Thin ABS and ASA covers, 3 mm thick and 215 mm in inside radius, have to be fixed to the horizontal plates of a robot's frame at twelve places. At six of them two covers meet, and M3 x 12 countersunk screws come in radially, 4.5 and 17 mm above the plate; at the other six the cover is bonded on and must come away with the fixing. Each place has an M4 thread in the plate, 8.5 mm to the right of those screws as seen from outside and 10 mm in from the cover, reached from above with a 30 mm screw. The plate is 4.76 mm thick. That makes 3,600 a year.

Bonding decides the material: ABS glues well to either kind of cover, and it holds an M3 thread that is seldom undone. One block does for all twelve places.

It is 30 mm wide, 18 deep and 24 high, milled with its front face curved to 215 mm. A flat face would touch only at its two edges, and the glue line would vary by half a millimetre. Two M3 threads, 11 mm deep, take the 9 mm of screw that passes the cover.

The vertical 4.5 mm hole is set to the side, so it misses the radial threads by almost 5 mm. With 24 mm of height, the 30 mm screw reaches 6 mm down, right through the plate's thread.

CAD program (CadQuery, mm):

```python
"""Cover block."""

import math

import cadquery as cq

SHELL = 3  # thickness of the covers
TORSO_R = 218
PITCH = {3: 0.5, 4: 0.7, 5: 0.8, 6: 1, 8: 1.25, 12: 1.75}
CLEAR = {3: 3.4, 4: 4.5, 5: 5.5, 6: 6.6, 8: 9}
BLOCK, BLOCK_HOLE, BLOCK_SCREWS = (30, 18, 24), (8.5, 10), (4.5, 17)  # size; place of the vertical hole; heights of the lower and the upper cover's screws


def bore(spots, d, depth):
    """A plain hole down from each of the spots."""
    return spots.circle(d / 2).extrude(-depth)


def tapped(spots, d, depth):
    """A blind thread, drilled three pitches deeper."""
    return bore(spots, d, depth).union(bore(spots, d - PITCH[d], depth + 3 * PITCH[d]))


width, deep, high = BLOCK
inner_r = TORSO_R - SHELL
side_y = inner_r - math.sqrt(inner_r**2 - (width / 2) ** 2)  # where the curved face meets the sides

block = (
    cq.Workplane("XY")
    .moveTo(-width / 2, side_y)
    .threePointArc((0, 0), (width / 2, side_y))
    .lineTo(width / 2, deep)
    .lineTo(-width / 2, deep)
    .close()
    .pushPoints([BLOCK_HOLE])
    .circle(CLEAR[4] / 2)
    .extrude(high)
)
screws = cq.Workplane("XZ").pushPoints([(0, z) for z in BLOCK_SCREWS])
block = block.cut(tapped(screws, 3, 11))

result = block
```
